This piece links a gripper's piston rod to its two jaws and moves straight up and down by 12.85 mm. Measure from the centre of its underside, z up.

From below comes the rod: a 6.98 mm neck that must seat at z 2.5, then an M5 stud to z 9. Two needle rollers, 3 × 9.8 mm, stand across the piece at x ±7.3, z 16. Each carries a loose roller, 4.95 mm in diameter and 5.5 mm long, that runs in a jaw root of the same thickness. Within that thickness, the roots sweep the space above z 9, and below it everything outside x ±6.

A greased 22 mm bore, 21.976 mm once hard-anodised, surrounds the piece and is there to guide it. Below, it dips into a 23 × 15 mm pocket, up to z 14.5 at the bottom of the stroke and z 1.6 at the top. Headroom ends at z 22.

Worst case, one roller takes 391 N, of which 299 N is sideways, at the top of the stroke. At the bottom, up to 221 N is sideways. Gripped parts must not wander, so keep play small. Yearly need: 5,000.

Sideways force must go into the bore, not the rod, so the piece is a crosshead with round ends of 21.94 mm. That leaves 0.036 mm of play once the bore is anodised. At the top of the stroke, with 13.5 mm of guided height and 3.7 mm of contact width, 299 N gives a mean of 6 MPa. At the bottom only 5.5 mm of that height is still in the bore, and 221 N gives 11 MPa, the highest mean of the stroke.

Flats bring the width to 10 mm, and a 5.7 mm gap takes rollers and jaw roots. The cheeks left are 2.15 mm thick. Nothing but the fit keeps the pins in them, so the holes are reamed to 2.985 mm H6, and the steel has to be strong: 42CrMo4 bar, bought hardened and tempered so that no heat treatment distorts the holes.

Between the roots stands a bridge 7.6 mm wide and 9 mm high. It carries the M5 thread and a 7 mm socket, 2.5 mm deep, that centres the rod's neck.

Guide diameter, socket and thread are turned in one chucking and so share an axis. Flats and gap are then milled.

The model, in FreeCAD:

```python
"""Fork. A crosshead: its round ends slide in the head's bore, which takes the side thrust of a jaw that is loaded alone."""

from math import sqrt
import FreeCAD as App
import Part
from FreeCAD import Vector

M5 = (5, 0.8)
EDGE = 0.3
BREAK = 0.2
PRESS = 0.015
PIN_D = 3
WIDTH = 40
HEAD_BORE = 22
PIVOT_X = 13.5
JAW_T = 5.5
CAM_ARM = 6.2
ROLLER_X = PIVOT_X - CAM_ARM
ROLLER_L = JAW_T
FORK_D, FORK_W, FORK_H, FORK_GAP, FORK_EDGE = HEAD_BORE - 0.06, 10, 20.5, ROLLER_L + 0.2, 0.5
STEM_D, STEM_H, BRIDGE_H, FORK_PIN_H = 9.6, 6, 9, 16
BRIDGE_W, BRIDGE_R = 7.6, 2.6  # the bridge passes between the hubs of the jaws
PILOT_D, PILOT_DEPTH = 7, 2.5  # the rod's neck bears on the floor of this socket


def disc(d, z, h):
    """A round feature on the z axis of the piece being built."""
    return Part.makeCylinder(d / 2, h, Vector(0, 0, z))


def flared(start, mouth, width):
    """The corners of a slot along x, whose walls open at 45 degrees just before its mouth."""
    wall = [(start, -width / 2), (mouth - EDGE, -width / 2), (mouth + 1, -width / 2 - EDGE - 1)]
    return wall + [(x, -y) for x, y in reversed(wall)]


def fork_gap():
    """The gap between the fork's cheeks, with its lead-in, on the +x side of the bridge."""
    corners = flared(BRIDGE_W / 2, sqrt(FORK_D ** 2 - (FORK_GAP + 2 * EDGE) ** 2) / 2, FORK_GAP)
    points = [Vector(x, y, STEM_H - BREAK) for x, y in corners]
    gap = Part.Face(Part.makePolygon(points + points[:1])).extrude(Vector(0, 0, FORK_H))
    inner = [e for e in gap.Edges
             if abs(e.Length - FORK_H) < 1e-4 and abs(e.CenterOfMass.x - BRIDGE_W / 2) < 1e-4]
    return gap.makeFillet(BRIDGE_R, inner)


head = disc(FORK_D, STEM_H, FORK_H - STEM_H)
head = head.makeChamfer(FORK_EDGE, [e for e in head.Edges if isinstance(e.Curve, Part.Circle)])
fork = disc(STEM_D, 0, STEM_H).fuse(head)
fork = fork.common(Part.makeBox(WIDTH, FORK_W, FORK_H, Vector(-WIDTH / 2, -FORK_W / 2, 0)))

# gap for the jaws: over the bridge, and right through on either side of it
fork = fork.cut(Part.makeBox(WIDTH, FORK_GAP, FORK_H, Vector(-WIDTH / 2, -FORK_GAP / 2, BRIDGE_H)))
gap = fork_gap()
fork = fork.cut(gap)
fork = fork.cut(gap.rotated(Vector(0, 0, 0), Vector(0, 0, 1), 180))

# socket and thread for the rod
fork = fork.cut(disc(PILOT_D, 0, PILOT_DEPTH))
fork = fork.cut(Part.makeCone(PILOT_D / 2 + EDGE, PILOT_D / 2, EDGE))
fork = fork.cut(disc(M5[0], 0, FORK_H))

# holes for the drive pins
pin_r = (PIN_D - PRESS) / 2
for x in (-ROLLER_X, ROLLER_X):
    fork = fork.cut(Part.makeCylinder(pin_r, 2 * FORK_W, Vector(x, -FORK_W, FORK_PIN_H), Vector(0, 1, 0)))
    mouth = Part.makeCone(pin_r + EDGE, 0, pin_r + EDGE, Vector(x, -FORK_W / 2, FORK_PIN_H), Vector(0, 1, 0))
    fork = fork.cut(mouth)

result = fork.removeSplitter()
Part.show(result)
```
